- Pierces mattress foam and fleece at 45 degrees, so that a gripper can lift the core.
- 32,000 a year; 160 in each gripper.
- Four are held side by side in a moving bar of 7075-T6 aluminium, in reamed 2.00 mm holes 9 mm deep.
- Datum: the bar's front face, drawn back. A fixed guide with 2.2 mm holes lies from 52 to 62 mm in front of it.
- The bar moves 50 mm forward. Drawn back, the point must be hidden but still in its guide hole.
- A cylinder pushes the four with 120 N; one needle may briefly take it all. Lifting puts up to 5 N straight down on each.
- It must not bend, work loose or go blunt early.

The guide sets the length. The needle stands 60 mm out of the bar, so the drawn tip stays 2 mm inside the guide. With a 6 mm point, 2 mm of the full diameter also remains in the hole and finds its way again. With 9 mm in the bar, that makes 69 mm.

The needle is 2.03 mm thick, but its rear is ground to 1.98 mm, with the edge broken, and fixed in its 2.00 mm hole with retaining compound: at 10 MPa over 55 mm² that holds 550 N. At the full 2.03 mm it would need no glue, but so tight a fit loads the aluminium to about 400 MPa; over 57 mm² and with a friction of 0.1, pressing takes about 2.3 kN, which would buckle the needle, and a square rear edge would shave the hole. The ground length is 9.5 mm, so the shoulder stays 0.5 mm in front of the bar and the needle reaches the bottom of its hole. Over the 52 mm between bar and guide it buckles at about 640 N even with hinged ends, five times the cylinder's push.

Driven out, it stands 48 mm beyond the guide and 60 mm out of the bar. The guide hole has 0.17 mm of play, so at first only the bar holds the needle, and it begins to bow at about 120 N, all that the cylinder gives. Once the tip has strayed about 1.7 mm, the guide catches the needle, which then buckles only at about 165 N. Of 5 N downward, 3.5 N acts across it and bends it from the bar, without touching the guide: 212 N mm, or 278 MPa at the bar's face, where it is ground to 1.98 mm. Soft wire would come close to bending under a jerk, so I use O1 tool steel hardened to 56 HRC, which also keeps the point.

It is cut from wire, pointed, hardened and ground. The tip is left 0.2 mm wide, because a finer one would break.

CAD program (build123d, mm):

```python
"""Needle. z = 0 at the tip, and z rises toward the bar, whose front face is at z = 60."""

import math
from collections import namedtuple
from build123d import *

XY = Plane.XY
CUT = Mode.SUBTRACT
PITCH = {3: 0.5, 4: 0.7, 5: 0.8, 6: 1, 8: 1.25, 10: 1.5, 12: 1.75, 16: 2, 20: 2.5, 24: 3}
PILOT, PORT_THREAD = 0.03, 14  # how much thicker the needle is, in front of the bar, than its 2.00 mm hole; thread in a port
NEEDLE_D = 2
NEEDLE_LEN = 69
REAR_D, REAR_LEN, REAR_EDGE = 1.98, 9.5, 0.1  # the ground rear, of which 9 mm is glued into the bar with retaining compound; its broken edge


def rounded(corners):
    """Each corner as one point, or as start, middle and end of its fillet; a fillet takes less than half of each side."""
    points, bends = [Vector(*c[:2]) for c in corners], []
    for k, (point, corner) in enumerate(zip(points, corners)):
        back, on = points[k - 1] - point, points[(k + 1) % len(points)] - point
        if len(corner) < 3 or not corner[2]:
            bends.append([point])
            continue
        half = math.radians(back.get_angle(on)) / 2
        reach = min(corner[2] / math.tan(half), 0.49 * back.length, 0.49 * on.length)
        back, on = back.normalized(), on.normalized()
        bends.append([point + back * reach, point + (back + on).normalized() * reach * (1 - math.sin(half)) / math.cos(half), point + on * reach])
    return bends


def outline(corners, plane=XY):
    """A closed sketch through corners (x, y) or (x, y, fillet radius)."""
    with BuildSketch(plane) as sketch:
        with BuildLine():
            bends = rounded(corners)
            for bend, following in zip(bends, bends[1:] + bends[:1]):
                if len(bend) == 3:
                    ThreePointArc(*bend)
                if (following[0] - bend[-1]).length > 1e-6:
                    Line(bend[-1], following[0])
        make_face()
    return sketch.sketch


def turned(plane, profile, mode=Mode.ADD):
    """A profile of (radius, z) or (radius, z, fillet) revolved about the plane's normal."""
    return revolve(outline(profile, Plane(plane.origin, x_dir=plane.x_dir, z_dir=-plane.y_dir)), Axis(plane.origin, plane.z_dir), mode=mode)


def lathe_section(outer, inner=None):
    return outer + (inner[::-1] if inner else [(0, outer[-1][1]), (0, outer[0][1])])


def drilled_depth(holes):
    """How deep the drill's full diameter goes."""
    return holes.depth + {"tapped": 2 * PITCH.get(holes.d, 0), "reamed": 0.5}.get(holes.kind, 0)


def drill(*sets):
    tools = []
    for holes in sets:
        r, deep, full = holes.d / 2, drilled_depth(holes), PORT_THREAD if holes.kind == "port" else holes.depth
        core = {"tapped": round(holes.d - PITCH.get(holes.d, 0), 1) / 2, "reamed": r - 0.1, "port": r - 0.75}.get(holes.kind)
        floor = [(core, -full), (core, -deep), (0, -deep - 0.6 * core)] if core else [(0, -deep)]
        tool = turned(XY, [(0, 0.5), (r, 0.5), (r, -full), *floor], Mode.PRIVATE)
        tools += [holes.plane.location * Pos(*spot) * tool for spot in holes.spots]
    if tools:
        add(tools, mode=CUT)


Round = namedtuple("Round", "outer inner holes", defaults=[None, ()])
NEEDLE = Round([(0.1, 0), ((NEEDLE_D + PILOT) / 2, 6), ((NEEDLE_D + PILOT) / 2, NEEDLE_LEN - REAR_LEN),
                (REAR_D / 2, NEEDLE_LEN - REAR_LEN), (REAR_D / 2, NEEDLE_LEN - REAR_EDGE), (REAR_D / 2 - REAR_EDGE, NEEDLE_LEN)])
shape = NEEDLE

with BuildPart() as piece:
    turned(XY, lathe_section(shape.outer, shape.inner) + [(0, shape.outer[0][1])] * bool(shape.inner and shape.inner[0][0] == 0))
    drill(*shape.holes)

result = piece.part
```
